A driven wheel of a warehouse robot needs a tread that grips dry concrete and survives joints with 5 mm steps.

It sits on an aluminium rim with a seat 174 mm in diameter and 40 mm wide. Two grooves run round the seat, 4 mm wide and 2 mm deep, centred 9 mm either side of the wheel's middle plane. The rim comes to you bare and loose. The axle is 95 mm above the floor.

The tyre carries 180 to 240 N and passes 110 N of braking force at every full stop. The drive can peak at 30 N m. The robot also turns on the spot, which scrubs the tread sideways. Speed is up to 3 m/s. Neighbouring parts stand 2 mm inboard of the rim's edge, so the tread mustn't be wider than the rim. Make 600 a year.

Turning on the spot tries to roll the tread off its rim, so a stretched-on ring is the wrong start. I prime the seat and mould TPU directly onto it, where it both bonds and fills the grooves.

The axle height fixes 190 mm outside, which leaves 8 mm of tread over the seat. The two ridges, 4 mm wide and 2 mm high, lock it sideways. The floor pushes only at the contact patch, so the bond can't share the drive's force round the whole seat. 30 N m at 87 mm radius is 345 N. Through 8 mm of tread it reaches at least 10 mm by 32 mm of the seat, or 320 mm², which makes 1.1 MPa at most. A sound bond of TPU to primed aluminium holds several times that.

The tread uses the rim's full 40 mm and no more, because of the parts beside it. Its outer edges are rounded to 4 mm, so that they don't catch and tear on a joint when the wheel scrubs round.

The model, in CadQuery:

```python
"""Tyre."""

import cadquery as cq

BOTH = (1, -1)
WHEEL_D = 190
WHEEL_W = 40
TYRE_T = 8
RIM_D = WHEEL_D - 2 * TYRE_T
RIM_KEY_W, RIM_KEY_DEPTH, RIM_KEY_AT = 4, 2, 9  # two grooves key the tyre to its rim


def tyre_keys():
    return (
        cq.Workplane("XZ")
        .pushPoints([(RIM_D / 2, s * RIM_KEY_AT) for s in BOTH])
        .rect(2 * RIM_KEY_DEPTH, RIM_KEY_W)
        .revolve(360, (0, 0, 0), (0, 1, 0))
    )


tyre = (
    cq.Workplane("XY")
    .cylinder(WHEEL_W, WHEEL_D / 2)
    .edges("%CIRCLE")
    .fillet(4)
    .faces(">Z")
    .workplane()
    .hole(RIM_D)
    .union(tyre_keys())
)

result = tyre
```
